Two links from above carry each finger of a parallel gripper, and a changeable tip is screwed on below. Datum: the inner pivot; x outboard, y up, z across, in mm.
- Inner link at (0, 0): 8.54 wide over its bushes. Outer link at (26, 22): 8.0 wide. Both swing from 10.6° inward to 40.5° outward of plumb. Both end 4.2 below their pivots; hanging plumb, the inner one bulges outboard to x = 14.7 at y = 16.
- Each pivot is a bought post, Ø4, 14 long between its heads. It must stand still in the finger and turn in the links.
- Tip: butts upward at y = -8.7 from x = 0.3 outboard, and bears inboard on a face at x = 0.3. Inboard of that face it has a step, which slopes from y = -15.85 down to y = -15.97 at x = -6.5. Two M2.5 screws enter it along x at y = -12.3, z = ±3.4, from the gripping side; heads Ø4.5.
- Nothing may reach the gripping plane, x = -8.
- Load: 43 N outward at y = -40.6.
- Left and right, 3,000 a year together.

Both links need support on each side of their pins, so the finger is a fork 14 mm wide, as long as the posts. They then seat on their own length and can't pinch the cheeks together.

It is moulded in PBT-GF30, parted in its middle plane, and a slide forms the fork. The slide's draft makes the gap 8.3 mm at the outer pivot and 8.84 mm at the inner one, which leaves each link 0.15 mm a side. The cheeks join in a solid foot above the tip.

The pivot holes are reamed in line through both cheeks to 3.99 mm, tight on the posts, so the turning happens in the bushes.

Below the foot a tongue reaches down to y = -15.8 on the gripping side. The screw heads are sunk in it, and its face stays 0.9 mm behind the gripping plane. The working shape is the same from both sides, so one mould makes left and right fingers.

The part in FreeCAD (millimetres):

```python
"""Finger."""

from math import cos, radians, tan
import FreeCAD as App
import Part
from FreeCAD import Vector

SPAN_X, SPAN_Y = 26, 22  # from the inner pivot to the outer one
DRAFT, FINE_DRAFT = 1.5, 0.6  # the ejector's mark; the finger's walls, fork and screw sinks
LINK_HALF = 3.25  # half a link's thickness
PIN_D = 4
BUSH_FLANGE = 0.75
END_PLAY = 0.15  # on each side of a link
SLOT = LINK_HALF + BUSH_FLANGE + END_PLAY  # half the fork's gap at the outer pivot
FINGER_BORE = PIN_D - 0.01  # reamed tight, so that a post stands still in the finger and runs in the links' bushes
EYE_R = 4.2
FINGER_HALF = 7
SEAM_Y, TONGUE_X, TONGUE_Y, TONGUE_FACE = -8.7, 0.3, -15.8, -7.1
FINGER = [(TONGUE_FACE, TONGUE_Y - 0.1, 0.3), (TONGUE_X, TONGUE_Y, 0.3), (TONGUE_X, SEAM_Y, 0.3), (14.7, SEAM_Y - 0.2, 0.3), (20.7, 7.3, 60), (24.4, 15.1, 5),
          (31.9, 21.5, 4.15), (26.5, 27.9, 4.15), (-4.2, 1.9, EYE_R), (-4.2, -7.7, 1.5), (TONGUE_FACE, -10.5, 1)]
FORK = [(-30, -5.7, 0), (13.6, -5.2, 2), (18.6, 8, 30), (20.8, 12.6, 0.8), (32, 12.8, 0), (32, 29, 0), (-30, 30, 0)]  # room for both links
TIP_SCREW_Y, TIP_SCREW_Z, TIP_SCREW_SEAT = -12.3, 3.4, -3.2
EJECTOR, EJECTOR_D, EJECTOR_DEPTH = (18.9, 15.9), 5, 0.15  # round mark on one cheek
FORK_AT_B = SLOT + SPAN_X * tan(radians(FINE_DRAFT))  # the fork widens with its slide's draft


def outline(corners, z=0, inset=0):
    """The wire along anticlockwise rounded corners, at height z, drawn in all round by inset."""
    points, runs = [Vector(x, y, z) for x, y, _ in corners], []
    for k, point in enumerate(points):
        come, go = (point - points[k - 1]).normalize(), (points[(k + 1) % len(points)] - point).normalize()
        turn, left = come.getAngle(go), 1 if come.cross(go).z > 0 else -1
        inward = (go - come).normalize()
        corner = point + inward * (left * inset / cos(turn / 2))
        r = max(corners[k][2] - left * inset, 0.2) if corners[k][2] else 0
        runs.append((r, corner - come * (r * tan(turn / 2)), corner + inward * (r * (1 / cos(turn / 2) - 1)), corner + go * (r * tan(turn / 2))))
    edges = []
    for (r, start, middle, end), following in zip(runs, runs[1:] + runs[:1]):
        if r:
            edges.append(Part.Arc(start, middle, end).toShape())
        edges.append(Part.LineSegment(end, following[1]).toShape())
    return Part.Wire(edges)


def lean(height, draft=DRAFT):
    """How far a drafted wall draws in over a height."""
    return abs(height) * tan(radians(draft))


def slab(corners, half, draft=FINE_DRAFT):
    """The three sections of a plate that is widest in its middle plane, where its mould parts."""
    return [outline(corners, z, lean(z, draft)) for z in (-half, 0, half)]


def post(places, d, z0, z1, draft=FINE_DRAFT):
    """Cored holes from their root at z0 to their end at z1, where they are d across."""
    height, way = abs(z1 - z0), Vector(0, 0, 1 if z1 > z0 else -1)
    if draft:
        return [Part.makeCone(d / 2 + lean(height, draft), d / 2, height, Vector(x, y, z0), way) for x, y in places]
    return [Part.makeCylinder(d / 2, height, Vector(x, y, z0), way) for x, y in places]


def bore(places, d, z0, z1):
    """Straight holes between two heights."""
    return post(places, d, z0, z1, draft=0)


def lead_in(places, d, z, way, size=0.3):
    """Chamfers the mouths of holes that open at z toward way, +1 or -1."""
    return post(places, d, z, z - way * size, draft=45)


FINGER_PIVOTS = [(0, 0), (SPAN_X, SPAN_Y)]
TIP_SCREWS = [(TIP_SCREW_Y, side * TIP_SCREW_Z) for side in (1, -1)]


def fork_room():
    """The gap between a finger's cheeks, with the room that its slide passes through."""
    ends = [(x, FORK_AT_B - x * tan(radians(FINE_DRAFT))) for x in (FORK[4][0], FORK[0][0])]
    corners = [Vector(x, -2 * SPAN_Y, z) for x, z in ends + [(x, -z) for x, z in ends[::-1]]]
    room = Part.Face(outline(FORK, -FINGER_HALF)).extrude(Vector(0, 0, 2 * FINGER_HALF))
    wedge = Part.Face(Part.makePolygon(corners + corners[:1])).extrude(Vector(0, 4 * SPAN_Y, 0))
    return room.common(wedge)


def across_finger(d, x0, x1, draft=0):
    """Holes along the two tip screws, d across at x0 and narrowing toward x1."""
    along = Vector(1, 0, 0)
    if draft:
        return [Part.makeCone(d / 2, d / 2 - lean(x1 - x0, draft), x1 - x0, Vector(x0, y, z), along) for y, z in TIP_SCREWS]
    return [Part.makeCylinder(d / 2, x1 - x0, Vector(x0, y, z), along) for y, z in TIP_SCREWS]


finger = Part.makeLoft(slab(FINGER, FINGER_HALF), True, True)
finger = finger.makeChamfer(0.2, [e for e in finger.Edges if abs(abs(e.CenterOfMass.z) - FINGER_HALF) < 1e-4])

cuts = [fork_room()]
cuts += bore(FINGER_PIVOTS, FINGER_BORE, -FINGER_HALF, FINGER_HALF)
for side in (1, -1):
    cuts += lead_in(FINGER_PIVOTS, FINGER_BORE, side * FINGER_HALF, side)
cuts += post([EJECTOR], EJECTOR_D, FINGER_HALF, FINGER_HALF - EJECTOR_DEPTH, DRAFT)
cuts += across_finger(5, TONGUE_FACE, TIP_SCREW_SEAT, FINE_DRAFT)
cuts += across_finger(2.8, TIP_SCREW_SEAT, TONGUE_X)
for tool in cuts:
    finger = finger.cut(tool)

result = finger.removeSplitter()
Part.show(result)
```
